A magnetic disc on the end of a turning wire tube tells a robot joint its angle. The disc needs a carrier. Datum: the tube's end; depths run down the tube.

1. Tube: 14.98 mm outside, 13 mm bore. Wires come out of it, so the bore stays open.
2. Disc: 21.01 mm bore, 34.5 mm outside, 1.5 mm thick. Its underside must lie at a depth of 8.5, which leaves 0.4 mm to the sensor below. No shims or gauges in assembly.
3. The disc must run true to the tube and stay round.
4. A fixed bridge crosses 1.4 mm above the tube's end. It is bonded to the sensor's board; for service, board, bridge and carrier lift off together.
5. The carrier comes off for service, with a small key from the side.
6. Speed 30 rpm, hardly any load. Clean and dry.
7. 12,000 a year.

The gap is the hard requirement, so the part itself sets it. A lip inside its top, 0.8 mm thick, stops on the tube's end; the disc's shoulder lies 7 mm below that stop. With a 1.5 mm disc the underside comes to 8.5 mm. The lip's 13 mm hole leaves the wires their way, and 0.6 mm remains under the bridge.

I turn it from 6061-T6. Bore, lip and disc seat come from one chucking, so the disc runs true.

The upper 6 mm is a collar, 26 mm across, slit lengthwise and closed by an M2 screw set in from the side. Clamping would pull the disc's seat out of round, so a 0.8 mm cross slit, halfway round, parts the collar from it. A notch takes the screw's head.

The disc is bonded to a 20.99 mm seat.

The part in CadQuery (millimetres):

```python
"""Large encoder hub. Z points up, out of the wire tube, whose end is at z = 34.4."""

import cadquery as cq

CLEAR = {2: 2.4}
K5 = 0.006

PLATE_AT, PLATE, SPACER, BOARD = 18, 2, 3, 1.6
BOARD_AT = PLATE_AT + PLATE + SPACER
BOARD_TOP = BOARD_AT + BOARD
DISC_HIGH = 1.5
READ_HEAD = 0.9
READ_GAP = 0.4
TUBE_TOP = 34.4
OUTPUT_DISC_AT = BOARD_TOP + READ_HEAD + READ_GAP
COLLAR_AT = 29.2
COLLAR_TOP = 35.2
SLIT = 0.8
COLLAR_SCREW = (2.6, 3.5)
COLLAR_SEAT = 4.2

# Round sizes are radii.
TUBE = 7.5
DISC = 10.5  # the encoder disc's bore
COLLAR = DISC + 2.5
BREAK = 0.3


def encoder_screw():
    """Where the head of the encoder hub's clamp screw bears. With it undone, hub and board lift off."""
    origin = (TUBE + COLLAR_SCREW[0], COLLAR_SCREW[1], (COLLAR_AT + COLLAR_TOP) / 2)
    return cq.Workplane("XZ", origin=origin)


def encoder_hub_blank():
    seat, ledge, lip = DISC - K5, OUTPUT_DISC_AT + DISC_HIGH, TUBE - 1
    return (
        cq.Workplane("XZ")
        .polyline([
            (TUBE, OUTPUT_DISC_AT + BREAK),
            (TUBE + BREAK, OUTPUT_DISC_AT),
            (seat - BREAK, OUTPUT_DISC_AT),
            (seat, OUTPUT_DISC_AT + BREAK),
            (seat, ledge),
            (COLLAR, ledge),
            (COLLAR, COLLAR_TOP),
            (lip, COLLAR_TOP),
            (lip, TUBE_TOP),
            (TUBE, TUBE_TOP),
        ])
        .close()
        .revolve(360, (0, 0, 0), (0, 1, 0))
    )


def collar_seat():
    """The notch that takes the head of the collar's screw."""
    return encoder_screw().center(COLLAR_SEAT / 2, 0).slot2D(2 * COLLAR_SEAT, COLLAR_SEAT).extrude(-COLLAR)


def make_encoder_hub():
    """Its lip stops on the wire tube's end, which sets the read gap. Its slit collar clamps the tube; a cross slit keeps the disc's seat round."""
    cross_slit = cq.Workplane("XY", origin=(0, 0, COLLAR_AT - SLIT)).box(
        COLLAR, 2 * COLLAR, SLIT, centered=(False, True, False))
    slit = cq.Workplane("XY", origin=(0, 0, COLLAR_AT)).box(
        COLLAR, SLIT, COLLAR_TOP - COLLAR_AT, centered=(False, True, False))
    clearance = encoder_screw().circle(CLEAR[2] / 2).extrude(COLLAR_SCREW[1])
    thread = encoder_screw().circle(1).extrude(2 * COLLAR, both=True)
    return (
        encoder_hub_blank()
        .cut(cross_slit)
        .cut(slit)
        .cut(collar_seat())
        .cut(clearance)
        .cut(thread)
    )


result = make_encoder_hub()
```
